Under a robotic mower a disc with swinging blades hangs from a motor cup that can float up 15 mm. This piece covers the disc from above and must lift the cutter over roots ahead of it. 20,000 a year.

Heights are from the blades' underside, radii from the disc's axis.
- Blades sweep radius 100; screw heads reach -2.2.
- Disc: radius 88, up to 12, with a ring at radius 31 to 33, also up to 12. Between this ring and the hub, which has radius 17, the disc's top lies at only 7.5. Shaft 10 mm.
- Cup: flat underside at 17.5, radius 35. A bellows' bead at radius 31 to 32.8 is clamped between cup and this piece.
- Motor: six M4 threads at radius 22, from 21 upward. Every second one holds the cup, with heads 7.6 mm wide and 2.2 high below it.
- Free room: up to 20, and 143 forward.
- The floating cutter weighs 12 N. Grass must not wind round the shaft. Stones, wet grass.

Cover, clamp and skid fit in one moulding of glass-filled polypropylene, which is stiff and doesn't swell in wet grass.

A 3.5 mm plate lies flat against the cup from 14 to 17.5, which presses the bellows' bead. It has three holes for its own screws and three of 8.2 mm that clear the cup's screw heads. Outside the disc it slopes down to a rim at radius 110, 3 mm above the cut.

A collar at radius 27 to 29 hangs down to 9. It overlaps the disc's ring by 3 mm with a 2 mm gap, a labyrinth that keeps grass from the shaft.

Five runners, 3.4 mm thick, stand at the front over a width of 120 mm. Their heels lie at -6, nearly 4 mm below the screw heads. From there a 27 degree ramp climbs 14.8 mm, just within the float. With friction of 0.3, a root lifts the cutter with about 12 x tan 44 = 12 N of push. The sides and rear have no runners, so behind the heels the cutter sinks back, and a root higher than the screw heads still touches them.

The runners are thickest at height 3, where the mould parts along the rim, and narrow by 0.5 degrees a side both up and down from there. Under the rim only the lower half of the mould can shape them. Sides that spread all the way down to the heels would make an undercut there of 9 x tan 0.5 = 0.08 mm a side.

CAD program (FreeCAD, mm):

```python
"""Blade shield. Heights are from the cut. The collar and the disc's ring make a labyrinth."""

import math
import FreeCAD as App
import Part
from FreeCAD import Vector

CHASSIS_WALL = 3.5
SHIELD_R = 110
SHIELD_Z = 14
MOTOR_HOLES_R = 22
RUNNERS_Y, RUNNER_R, RUNNER_HEEL, RUNNER_RAMP = (0, 30, 60), 140, 6, 27  # skids ahead of the shield; their heels lie under the cut


def tan(angle):
    return math.tan(math.radians(angle))


def polar(r, angle):
    return r * math.cos(math.radians(angle)), r * math.sin(math.radians(angle))


def turned(profile):
    """A profile of (radius, z), revolved about z."""
    points = [Vector(r, 0, z) for r, z in profile]
    return Part.Face(Part.makePolygon(points + points[:1])).revolve(Vector(0, 0, 0), Vector(0, 0, 1), 360)


def runner(y):
    """A runner before its ends are cut. It narrows up and down from the rim's underside, where the mould parts."""
    levels = [(z, 3.4 / 2 - abs(z - 3) * tan(0.5)) for z in (-RUNNER_HEEL, 3, SHIELD_Z + CHASSIS_WALL)]
    x = RUNNER_R - 39 - 80 / 2
    points = [Vector(x, y + half, z) for z, half in levels] + [Vector(x, y - half, z) for z, half in reversed(levels)]
    return Part.Face(Part.makePolygon(points + points[:1])).extrude(Vector(80, 0, 0))


def circle(r, count, start=0):
    return [polar(r, start + 360 * k / count) for k in range(count)]


CUP_SCREWS = circle(MOTOR_HOLES_R, 3)
SHIELD_SCREWS = circle(MOTOR_HOLES_R, 3, 60)


def runner_room():
    """The round body from which the runners are cut: a heel under the rim, a ramp, and a back that meets the shield's top."""
    heel, nose = SHIELD_R + 1, (RUNNER_R - SHIELD_R - 1) * tan(RUNNER_RAMP) - RUNNER_HEEL
    room = turned([
        (SHIELD_R - 2.5, -RUNNER_HEEL), (heel, -RUNNER_HEEL), (RUNNER_R, nose), (RUNNER_R - 0.1, nose + 3),
        (SHIELD_R - 13, SHIELD_Z + CHASSIS_WALL - 0.5), (SHIELD_R - 3.5, 7.5), (SHIELD_R - 2.8, 3),
    ])
    return room.rotated(Vector(0, 0, 0), Vector(0, 0, 1), 180)


under, top = SHIELD_Z, SHIELD_Z + CHASSIS_WALL
shield = turned([
    (8, under), (27, under), (27.2, 9), (28.8, 9), (29, under), (SHIELD_R - 13, under),
    (SHIELD_R - 4.5, 8), (SHIELD_R - 3, 3), (SHIELD_R, 3), (SHIELD_R - 2, 9.6), (SHIELD_R - 12, top), (8, top),
])
room = runner_room()
runners = [runner(y).common(room) for y in sorted({s * y for y in RUNNERS_Y for s in (1, -1)})]
shield = shield.multiFuse(runners).removeSplitter()

holes = [Part.makeCylinder(4.4 / 2, CHASSIS_WALL + 2, Vector(x, y, under - 1)) for x, y in SHIELD_SCREWS]
holes += [Part.makeCylinder(8.2 / 2, CHASSIS_WALL + 2, Vector(x, y, under - 1)) for x, y in CUP_SCREWS]
shield = shield.cut(Part.makeCompound(holes))

result = shield
Part.show(result)
```
